A suction pool cleaner moves in small jolts and must be held to the floor by its own suction, yet still slide. This part spreads that suction over the floor round the cleaner's foot.

Heights are from the floor, radii from the foot's vertical axis.
- It turns freely on a neck 108 mm in diameter, in a groove from 19.5 to 23 mm high. The flange above has a radius of 63 mm; the plate below is an octagon 128 mm across flats.
- Below the groove, the foot fills a 140 mm circle.
- The body overhead comes down to 26 mm at a radius of 104 mm.
- The pump draws 53 L/min from beneath it at up to 0.2 bar. It must not stick down.
- Sand and leaves must get in from all sides.
- At most 450 mm across.
- Vinyl liner, chlorinated water, sun.
- 30,000 a year.

The part must follow the floor without sealing to it. Sealed at a radius of 175 mm, 0.2 bar would press it down with π × 0.175² × 20,000 = 1,900 N. So the skirt has thirty hollow pleats open to the outside, and a runner under each of thirty fins holds its edge 1.2 mm up.

I mould it in polyurethane of 80 Shore A, soft on the liner and hard-wearing. The dome is 3 mm thick out to a radius of 113 mm; the skirt thins from 2.2 to 1.6 mm so that it bends most at the edge. The fins stiffen it radially and end at 384 mm across.

The hub is 3 mm thick in the 3.5 mm groove, and its 109 mm hole leaves 0.5 mm a side on the neck. The flange overlaps it by 8.5 mm, so the soft hub can't easily pull out. Fin flanks lean 7° and pleat flanks 17°, which lets core and cavity part straight up and down.

The model, in CadQuery:

```python
"""Pleated disc."""

import math
import cadquery as cq

NECK_R, NECK_Z = 54, 19.5
HUB_Z, HUB_T, HUB_R, DISC_PLAY = NECK_Z, 3, 66, 0.5
RING_R, RING_Z, RING_STEP = 76, 21.5, 2
DOME_R, DOME_Z, DOME_STEP, DOME_CROWN = 113, 12.5, 4, 1
DOME_T, SKIRT_ROOT_T = 3, 2.2
SKIRT_R, SKIRT_T, EDGE_LEAN = 175, 1.6, 6
EDGE_GAP, RUNNER = 1.2, (14, 3)  # a runner under each fin holds the skirt off the floor, so that the full flow doesn't pin it down
FINS, RIB_Z, TIP_R, TIP_Z, TIP_LAND = 30, 13.8, 192, 7.2, 1.2
FIN_TOP, FIN_FLANK = 1.8, 7
PLEAT_TOP, PLEAT_FLANK, PLEAT_WALL = 2.8, 17, 1.4


def tan(angle):
    return math.tan(math.radians(angle))


def around(part, start_angle=0):
    """One copy of the part for each fin, turned about z."""
    shape = part.val()
    return cq.Workplane("XY").polarArray(0, start_angle, 360, FINS).eachpoint(lambda loc: shape.moved(loc), True)


def edge_cone(height):
    """The lean of the skirt's edge, from -height to height."""
    lean = height * tan(EDGE_LEAN)
    return cq.Workplane(obj=cq.Solid.makeCone(SKIRT_R + lean, SKIRT_R - lean, 2 * height, cq.Vector(0, 0, -height)))


def disc_rib(top, flank, start, below=0.0):
    """A straight rib along x whose ridge falls toward the fin tips."""
    fall, high = (RIB_Z - TIP_Z) / (TIP_R - DOME_R), RIB_Z + 1
    ridge = RIB_Z - below - (start - DOME_R) * fall
    y_top, y_foot = top / 2, top / 2 + high * tan(flank)
    profile = cq.Wire.makePolygon(
        [
            cq.Vector(start, -y_foot, ridge - high),
            cq.Vector(start, y_foot, ridge - high),
            cq.Vector(start, y_top, ridge),
            cq.Vector(start, -y_top, ridge),
        ],
        close=True,
    )
    length = TIP_R - start
    return cq.Workplane(obj=cq.Solid.extrudeLinear(profile, [], cq.Vector(length, 0, -fall * length)))


def disc_underside():
    """The room under the dome, the skirt and the fin tips, in the pleats and between the runners."""
    tunnel = disc_rib(1, PLEAT_FLANK - 2, DOME_R + DOME_STEP + 1, PLEAT_WALL).intersect(edge_cone(RIB_Z))

    wedge_r = SKIRT_R + 0.5
    wedge_side = (
        cq.Workplane("XZ")
        .polyline([
            (wedge_r, 0),
            (wedge_r + 2 * (TIP_R - wedge_r), 0),
            (wedge_r + 2 * (TIP_R - wedge_r), 2 * (TIP_Z - TIP_LAND)),
        ])
        .close()
        .extrude(3 * FIN_TOP, both=True)
    )
    tip_wedge = (
        cq.Workplane("XY")
        .center((SKIRT_R + TIP_R + 2) / 2, 0)
        .rect(TIP_R + 2 - SKIRT_R, 3 * FIN_TOP)
        .extrude(TIP_Z, taper=5)
        .intersect(wedge_side)
    )

    runner = (
        cq.Workplane("XY")
        .center(SKIRT_R - 2 - RUNNER[0] / 2, 0)
        .slot2D(*RUNNER)
        .extrude(3 * EDGE_GAP, taper=-FIN_FLANK)
    )

    hole_r, ring, edge = NECK_R + DISC_PLAY, (RING_R - 1, RING_Z - RING_STEP - DOME_T), (DOME_R - DOME_T / 2, DOME_Z - DOME_T)
    room = (
        cq.Workplane("XZ")
        .polyline([
            ring, (RING_R - DOME_T, HUB_Z - 0.8), (RING_R - 2 * DOME_T, HUB_Z), (hole_r + 0.1, HUB_Z),
            (hole_r, HUB_Z + HUB_T), (0, HUB_Z + HUB_T), (0, -RIB_Z),
            (TIP_R + 5, -RIB_Z), (TIP_R + 5, 0), (TIP_R + 3, EDGE_GAP), (SKIRT_R - 0.5, EDGE_GAP),
            (DOME_R + DOME_STEP - DOME_T / 2, DOME_Z - DOME_STEP - SKIRT_ROOT_T), edge,
        ])
        .sagittaArc(ring, -DOME_CROWN)
        .close()
        .revolve(360, (0, 0, 0), (0, 1, 0))
    )
    return (
        room
        .union(around(tunnel, 180 / FINS))
        .union(around(tip_wedge))
        .cut(around(runner))
    )


def disc_top():
    """Dome, skirt, pleats and fins, solid to below the floor."""
    ring, edge = (RING_R + 0.8, RING_Z - RING_STEP), (DOME_R, DOME_Z)
    return (
        cq.Workplane("XZ")
        .polyline([
            ring, (RING_R - 0.8, RING_Z), (HUB_R, HUB_Z + HUB_T), (0, HUB_Z + HUB_T), (0, -1), (SKIRT_R + 1, -1),
            (SKIRT_R + 1, EDGE_GAP + SKIRT_T), (DOME_R + DOME_STEP, DOME_Z - DOME_STEP), edge,
        ])
        .sagittaArc(ring, -DOME_CROWN)
        .close()
        .revolve(360, (0, 0, 0), (0, 1, 0))
        .union(around(disc_rib(PLEAT_TOP, PLEAT_FLANK, DOME_R - 1), 180 / FINS))
        .intersect(edge_cone(2 * RING_Z))
        .union(around(disc_rib(FIN_TOP, FIN_FLANK, DOME_R - 1)))
    )


def make_pleated_disc():
    return disc_top().cut(disc_underside())


result = make_pleated_disc()
```
